- Hangs the upper end of a suspension shock from a tracked robot's side frame. Two lugs hold each shock, one on each side of its eye, 24.6 mm apart.
- Datum: centre of the eye; x forward, z up, mm.
- Eye: 20 in diameter, 24 wide, on an M8 bolt.
- Overhead: the frame's top plate, underside at z 20.65, front end at x 11.
- Behind: an upright plate, face at x −43.6.
- The shock leads down and forward, 24° from vertical, and swings a little. Its spring seat, 48 in diameter, begins 14 mm from the eye's centre.
- Load: 3,100 N along the shock at full bump, half to each lug, pushing up and back.
- Mud and water. 400 a year.

The shock pushes up and back, and there is steel in both directions. I shape the lug to bear on both: a straight top edge 54 mm long against the top plate and a straight rear edge 32 mm high against the upright. The load then presses the lug into its welds, and no long arm is bent.

It is a flat piece of 4.76 mm S235, laser-cut and welded in. Each lug takes 1,550 N, and on an 8 mm bolt that is 1,550 / (8 x 4.76) = 41 MPa of bearing pressure.

Round the 8.4 mm hole the end has a radius of 11 mm. That leaves 6.8 mm of metal beside the hole and about 3 mm to the spring seat, whichever way the shock swings. The front edge ends flush with the top plate, and the rear edge stands 0.2 mm off the upright as a weld gap.

CAD program (FreeCAD, mm):

```python
"""Outer shock lug, drawn flat about the eye's centre: x forward, y up (the brief's z), thickness along z."""

import FreeCAD as App
import Part
from FreeCAD import Vector

PLATE = 4.76
THICK = 6.35
SEAM = 0.2  # gap at a welded seam, and play of a part in a cut hole
FRAME_TOP = 270
FRAME_EDGE = FRAME_TOP - THICK
BAR_X = (-365, 0, 365)
TONGUE_X = (-495, 422)
END_SHOCK = (411, 243)  # upper eye
EYE_HOLE = 8.4
LUG_R = 11


def end_lug(*tail):
    """Hangs an end shock; its foot butts on the upright plate behind it, and tail leads from its eye to the top plate."""
    (x, z), top = END_SHOCK, FRAME_EDGE - END_SHOCK[1]
    foot = BAR_X[2] + PLATE / 2 + SEAM - x
    outline = Part.makePolygon([
        Vector(LUG_R, 0, 0),
        *[Vector(a - x, b - z, 0) for a, b in tail],
        Vector(foot, top, 0),
        Vector(foot, -LUG_R, 0),
        Vector(0, -LUG_R, 0),
    ])
    round_end = Part.Arc(
        Vector(0, -LUG_R, 0),
        Vector(LUG_R * 0.5 ** 0.5, -LUG_R * 0.5 ** 0.5, 0),
        Vector(LUG_R, 0, 0),
    ).toShape()
    lug = Part.Face(Part.Wire(outline.Edges + [round_end])).extrude(Vector(0, 0, PLATE))
    return lug.cut(Part.makeCylinder(EYE_HOLE / 2, PLATE + 2, Vector(0, 0, -1)))


result = end_lug((TONGUE_X[1], FRAME_EDGE))
Part.show(result)
```
